- Purpose: ends an overrun of a robot's shoulder or elbow by running into a soft steel tube, which crushes. The pin must survive and stay put.
- Two places in one cast aluminium arm, ideally served by one part: 400 a year.
- Each place is a solid 56 mm post with a machined face, the datum. A blind hole may go up to 60 mm deep.
- Shoulder: 167 mm from the joint axis; 53 kN sideways, centred 16.5 mm above the face. The passing casting leaves 29 mm above the face.
- Elbow: 115 mm from its axis; 29 kN, centred 12.5 mm above the face; 24.5 mm free.
- Hits come from either side. Indoors, with metal dust.

The shoulder sets the size: 53 kN at 16.5 mm bends the pin with 875 N m at the post's face. At 36 mm diameter with an 8 mm bore, that is 875,000 / 4,570 = 191 MPa, well within tempered 42CrMo4.

The aluminium hole is the weaker side. With 38.5 mm of grip its rim sees about 38 + 213 = 250 MPa, which may mark the casting, so the hole is inspected after an overrun. A thinner pin would press harder.

One 65 mm length serves both places. Set 38.5 mm deep it stands out 26.5 mm at the shoulder; set 44.5 mm deep it stands out 20.5 mm at the elbow. Both clear the passing castings.

The pin is turned 0.05 mm oversize for a press fit, with 1 mm chamfers at both ends, so either end can go in first. The through bore lets air out of the blind hole. Blackening protects the surface.

The model, in CadQuery:

```python
"""Stop pin. It stands on the floor of its hole at z = 0; the post's face, the datum, lies at z = 38.5 at the shoulder and 44.5 at the elbow."""

import cadquery as cq

STOP_PIN_D = 36
STOP_PIN_L = 65


def make_stop_pin():
    return (
        cq.Workplane("XY")
        .circle(STOP_PIN_D / 2 + 0.025)
        .extrude(STOP_PIN_L)
        .faces("<Z or >Z")
        .edges()
        .chamfer(1)
        .faces(">Z")
        .workplane(origin=(0, 0, STOP_PIN_L))
        .hole(8)  # its bore lets the air out as it is pressed in
    )


result = make_stop_pin()
```
